At up to 18,000 rpm and 9.5 N m, this shaft drives an HSK-F63 holder in a wood-router spindle; the holder is pulled in with 11 kN and side-loaded with 1,000 N at the nose, and 400 shafts are needed a year. From the nose face, a spaced bearing pair of 50 mm bore sits at 28 to 80 mm and one of 40 mm bore at 294 to 330 mm, with M50 and M40 × 1.5 lock nuts behind them; between them a rotor sleeve at 117 to 286 mm grips on two 18 mm lands, of 46 and 45.5 mm bore, and comes off rearward by oil. Inside, six 36 mm gripper heels hook in at 48 mm, a 24 mm crown is pressed in up to 61 mm, a cone's 18 mm tail slides to 76.5 mm, and 28 mm disc springs on a 14 mm drawbar push on a floor at 112 mm, ending at a 30 mm guided nut from 318 mm.

Everything on this shaft must go on from behind, so its outside steps down from 63 mm at the nose to 40 mm at the rear. It is turned from 16MnCr5, case-hardened and ground, because the taper and the gripper groove rub at every tool change.

The side load bends it with 1,000 N × 54 mm = 54 N m at the middle of the front pair. There, at 50 mm outside and 36.25 mm inside, the stress is only 6 MPa. The gripper heels bear on about 146 mm², or at most 75 MPa at 11 kN.

The nose has no drive keys: 11 kN × 0.1 × 25 mm gives about 27 N m of friction at the face, against 9.5 N m.

The rotor seats are 46.05 and 45.55 mm, for 0.05 mm of grip. Oil acts on the step between them and drives the sleeve rearward; after 18 mm it is free.

The spring bore is 28.5 mm and opens to 30 mm at 316 mm, just ahead of the nut's foremost position. The bore at 76.5 mm narrows to 14.5 mm, which stops the cone when no holder is in.

The model, in FreeCAD:

```python
"""Shaft."""

import FreeCAD as App
import Part
from FreeCAD import Vector

RELIEF = 3
HSK_FACE, HSK_GAUGE, HSK_GAUGE_Z, HSK_TAPER, HSK_DEPTH = 63, 38, 5, 9.98, 26
FRONT_BORE, FRONT_WIDTH = 50, 16
REAR_BORE, REAR_WIDTH = 40, 15
FRONT_Z, FRONT_SPACER, REAR_Z, REAR_SPACER = 28, 20, 294, 6
FRONT_NUT_Z = FRONT_Z + 2 * FRONT_WIDTH + FRONT_SPACER
REAR_NUT_Z = REAR_Z + 2 * REAR_WIDTH + REAR_SPACER
SHAFT_LENGTH, FRONT_THREAD_END = REAR_NUT_Z + 16, FRONT_NUT_Z + 16
GRIPPER_BORE = 32.5
HEEL_Z = 48
HEEL_D = 36
HEEL_ROOM = 7.5
CROWN_Z = 55
CROWN_D = 24
CROWN_LENGTH = 6
CONE_Z = -2.5
CONE_LENGTH = 76.5
CONE_GUIDE = 18
DRAWBAR_WAY = 14.5
EMPTY_STROKE = 2.5
GUIDE_END_Z = CONE_Z + CONE_LENGTH + EMPTY_STROKE
DISC_WAY = 28.5
DISC_BORE = 30
DISC_FLOOR_Z = 112
TARGET_GUIDE_Z = 316
HUB_Z = 117
HUB_LENGTH = 169
HUB_LANDS = (46, 45.5)
LAND = 18
HUB_GRIP = 0.05
RIM_CHAMFER = 0.9
GUIDE_CHAMFER = 0.5


def turned(*outline):
    """Revolves an outline of (diameter, z) corners."""
    points = [Vector(d / 2, 0, z) for d, z in outline]
    section = Part.Face(Part.makePolygon(points + points[:1]))
    return section.revolve(Vector(0, 0, 0), Vector(0, 0, 1), 360)


def groove(d0, d1, z, width):
    """The corners of a groove from diameter d1 down to d0."""
    return [(d1, z - width / 2), (d0, z - width / 2), (d0, z + width / 2), (d1, z + width / 2)]


def taper_d(z):
    return HSK_GAUGE - (z - HSK_GAUGE_Z) / HSK_TAPER


land_d, hub_d = [d + HUB_GRIP for d in HUB_LANDS]

outside = [
    (HSK_FACE - 2 * RIM_CHAMFER, 0),
    (HSK_FACE, RIM_CHAMFER),
    (HSK_FACE, FRONT_Z - 2),
    (59, FRONT_Z - 2),
    (59, FRONT_Z),
    (FRONT_BORE, FRONT_Z),  # seat 7010, then M50x1.5
    *groove(FRONT_BORE - 2.3, FRONT_BORE, FRONT_NUT_Z, RELIEF),
    (FRONT_BORE, FRONT_THREAD_END - RIM_CHAMFER),
    (FRONT_BORE - 2 * RIM_CHAMFER, FRONT_THREAD_END),
    (48, FRONT_THREAD_END),
    (48, HUB_Z),
    (land_d, HUB_Z),
    (land_d, HUB_Z + LAND),
    (hub_d, HUB_Z + LAND),
    (hub_d, HUB_Z + HUB_LENGTH),
    (45, HUB_Z + HUB_LENGTH),
    (45, REAR_Z),
    (REAR_BORE, REAR_Z),  # seat 7008, then M40x1.5
    *groove(REAR_BORE - 2.3, REAR_BORE, REAR_NUT_Z, RELIEF),
    (REAR_BORE, SHAFT_LENGTH - RIM_CHAMFER),
    (REAR_BORE - 2 * RIM_CHAMFER, SHAFT_LENGTH),
]

inside = [
    (taper_d(0), 0),  # HSK-F63
    (taper_d(HSK_DEPTH), HSK_DEPTH),
    (GRIPPER_BORE, HSK_DEPTH),
    (GRIPPER_BORE, HEEL_Z),
    (HEEL_D + 0.25, HEEL_Z),
    (HEEL_D + 0.25, HEEL_Z + HEEL_ROOM),
    (GRIPPER_BORE, HEEL_Z + HEEL_ROOM),
    (GRIPPER_BORE, HEEL_Z + HEEL_ROOM + 1),
    (CROWN_D, HEEL_Z + HEEL_ROOM + 1),
    (CROWN_D, CROWN_Z + CROWN_LENGTH),
    (CONE_GUIDE, CROWN_Z + CROWN_LENGTH),
    (CONE_GUIDE, GUIDE_END_Z),
    (DRAWBAR_WAY, GUIDE_END_Z),
    (DRAWBAR_WAY, DISC_FLOOR_Z),
    (DISC_WAY, DISC_FLOOR_Z),
    (DISC_WAY, TARGET_GUIDE_Z - GUIDE_CHAMFER),
    (DISC_WAY + 2 * GUIDE_CHAMFER, TARGET_GUIDE_Z),
    (DISC_BORE, TARGET_GUIDE_Z),
    (DISC_BORE, SHAFT_LENGTH),
]

result = turned(*outside, *reversed(inside))
Part.show(result)
```
